A claw on a perching drone is closed at its root by this torsion spring, and a motor winds it open. The joint turns from 61° outward to 45° inward of upright. We want about 0.25 N m near upright and no more than 0.55 N m fully open, with the spring slack about 5° past the closed end so that it can be fitted by hand. It goes round a 9.2 mm arbor, in a gap 12.6 mm wide with 8.3 mm of radius, but only 7.2 mm under the saddle that carries the motor's line over the spring. Its legs lie in pockets that end 12.6 mm from where the legs leave the coil, 10.4 mm apart along the axis. With the joint 1° outward, the pockets ask for whole turns plus 81°. Opening must wind the coil tighter. Nine a year, in dry air.

From slack to 1° outward the joint turns 51°, or 0.89 rad, so 0.25 N m asks for 0.28 N m/rad. Spring wire of 1.6 mm, coiled on an 11.8 mm mean diameter with 6.1 turns, gives that: 206,000 x 1.6⁴ / (64 x 11.8 x 6.1) = 293 N mm/rad, a little less once the legs flex. Fully open, 111° from slack, it reaches 0.54 N m.

The program draws the spring slack, as it is made: 6 turns plus 30° between its legs, on an 11.8 mm mean diameter. At 1° outward it is wound by 51°, to the 6 turns plus 81° that the pockets ask for, and its mean diameter shrinks to 11.5 mm. Made to that wound shape, it would be slack there and wouldn't close the claw. The slack coil is the widest, with 6.7 mm of radius under the saddle's 7.2 mm.

Winding from slack to fully open shrinks the bore from 10.2 to about 9.6 mm, still clear of the arbor. It also adds 0.3 of a turn, and the coil then needs about 11.8 mm of the 12.6 mm gap. The turns lie almost touching. Straight 12 mm legs leave the coil at a tangent and slide into their pockets without hooks.

The trade-off is stress: 32 x 540 / (π x 1.6³) = 1,340 MPa when open, and the coil's curvature adds 12% on the inside of the wire, which makes about 1,500 MPa. That is high for this wire, so the spring's life is limited and must be tested.

CAD program (build123d, mm):

```python
"""Base spring, drawn slack, as it is made: 6 turns plus 30°. With the joint 1° outward it is wound 51° tighter."""

from build123d import *

POSE = (-1, 9, 45)  # flexion of base, middle and tip pivot when perched
COIL_R = 5.9  # slack; it shrinks to 5.75 when wound to POSE
LEG_L = 12
LEG_SPAN = 10.2
LEG_ANGLE = 45
BRACKET_LEG = 125  # where the base spring's fixed leg leaves its coil
BASE_WIRE = 1.6
BASE_WRAP = 6 * 360 + BRACKET_LEG - LEG_ANGLE - POSE[0]  # as fitted, at POSE
BASE_PRELOAD = 51  # degrees wound from slack to POSE


def coil_path(wrap):
    """A torsion spring's centre line about z: fixed leg, coil, moving leg."""
    coil = Edge.make_helix(LEG_SPAN * 360 / wrap, LEG_SPAN, COIL_R, center=(0, 0, -LEG_SPAN / 2))
    first, last = [Vector(0, LEG_L).rotate(Axis.Z, angle) for angle in (0, wrap)]
    return Edge.make_line(coil @ 0 - first, coil @ 0), coil, Edge.make_line(coil @ 1, coil @ 1 + last)


wire = BASE_WIRE
wrap = BASE_WRAP - BASE_PRELOAD

fixed_leg, coil, moving_leg = coil_path(wrap)
with BuildPart() as spring:
    with BuildSketch(Plane(coil @ 0, z_dir=coil % 0)):
        Circle(wire / 2)
    sweep(path=coil, is_frenet=True)
    ends = spring.faces().filter_by(GeomType.PLANE).sort_by(Axis.Z)
    extrude(ends[0], amount=LEG_L, dir=-(fixed_leg % 0))
    extrude(ends[-1], amount=LEG_L, dir=moving_leg % 0)

result = spring.part
```
